Behind each rover wheel's centre lies a hollow shaft with a greased spline, and abrasive dust must never reach it. The cap closes the shaft's outer end.

- Datum: the cap's seat, the floor of a recess 81 mm across and 4 mm deep. The cap should not stand out of it.
- Eight M3 threads in that floor, on a 68 mm circle.
- The shaft's bore is 50 mm. It begins 1 mm below the seat with a 1 mm chamfer, and ends 13 mm below it.
- No load but knocks from stones; the cap turns with the wheel.
- It comes off for inspection with a hand key.
- Protection IP54.
- Quantity: eight a year.

A flat gasket under the rim would have to seal round eight screw holes. I seal in the shaft's bore instead, where the joint is one clean circle. The cap gets a plug 49.9 mm across that reaches 9 mm down, 4 mm short of the bore's floor. Its groove, 46.8 mm across and 2.65 wide, holds a 2 mm O-ring. The gap there is (50 - 46.8)/2 = 1.6 mm, so the ring is squeezed by a fifth. The groove starts 4 mm down, well past the chamfer at the bore's mouth.

The flange is 78 mm across and 4 mm thick, flush with its recess. The screws are countersunk so that no head catches a stone; the 6.9 mm sinks leave about 1 mm to the rim's chamfer. It is turned from 6061 bar with the groove in the same job, then drilled and tapped.

Once the screws are out, the O-ring still holds the cap, and the flush rim gives no grip. So two M3 threads go through the flange, opposite each other on the 68 mm circle and midway between screw holes. Two of its own M3 x 10 screws, turned in there, press on the recess's floor and lift the cap by about 4 mm, which brings its whole rim out of the recess for the fingers.

The part in CadQuery (millimetres):

```python
"""Hub cap."""

import math
import cadquery as cq

CLEAR = {3: 3.4, 4: 4.5, 5: 5.5, 6: 6.6, 8: 9}
LEAD = 0.5  # lead-in chamfer


def ring_of(diameter, count, first=0.0, step=None):
    """Points on a bolt circle."""
    turns = [math.radians(first + k * (step or 360 / count)) for k in range(count)]
    return [(diameter / 2 * math.cos(t), diameter / 2 * math.sin(t)) for t in turns]


CAP_D = 78
CAP_T = 4
CAP_PLUG_D = 50
CAP_SCREWS = ring_of(68, 8)
CAP_JACKS = ring_of(68, 2, 22.5)  # M3 threads, in which two of the cap's own screws lift it off


def broken(points):
    """A turned outline of (diameter, z) or (diameter, z, chamfer), with its chamfers drawn out."""
    out = []
    for k, (d, z, *size) in enumerate(points):
        if not size:
            out.append((d, z))
            continue
        for d2, z2, *_ in (points[k - 1], points[(k + 1) % len(points)]):
            share = size[0] / math.hypot((d2 - d) / 2, z2 - z)
            out.append((d + (d2 - d) * share, z + (z2 - z) * share))
    return out


def half_section(points):
    return cq.Workplane("XZ").polyline([(d / 2, z) for d, z in broken(points)]).close()


CAP_GROOVE = (46.8, -6.65, -4)  # for an O-ring 46 x 2
CAP_OUT = [(CAP_D, CAP_T, LEAD), (CAP_D, 0), (CAP_PLUG_D - 0.1, 0), (CAP_PLUG_D - 0.1, CAP_GROOVE[2]), (CAP_GROOVE[0], CAP_GROOVE[2]),
           (CAP_GROOVE[0], CAP_GROOVE[1]), (CAP_PLUG_D - 0.1, CAP_GROOVE[1]), (CAP_PLUG_D - 0.1, -9, LEAD)]
CAP_SINK_D = 6.9

cap = (
    half_section(CAP_OUT + [(0, -9), (0, CAP_T)])
    .revolve(360, (0, 0, 0), (0, 1, 0))
    .faces(">Z").workplane(origin=(0, 0, CAP_T))
    .pushPoints(CAP_SCREWS)
    .cskHole(CLEAR[3], CAP_SINK_D, 90, CAP_T)
    .faces(">Z").workplane(origin=(0, 0, CAP_T))
    .pushPoints(CAP_JACKS)
    .hole(3, CAP_T)
)

result = cap
```
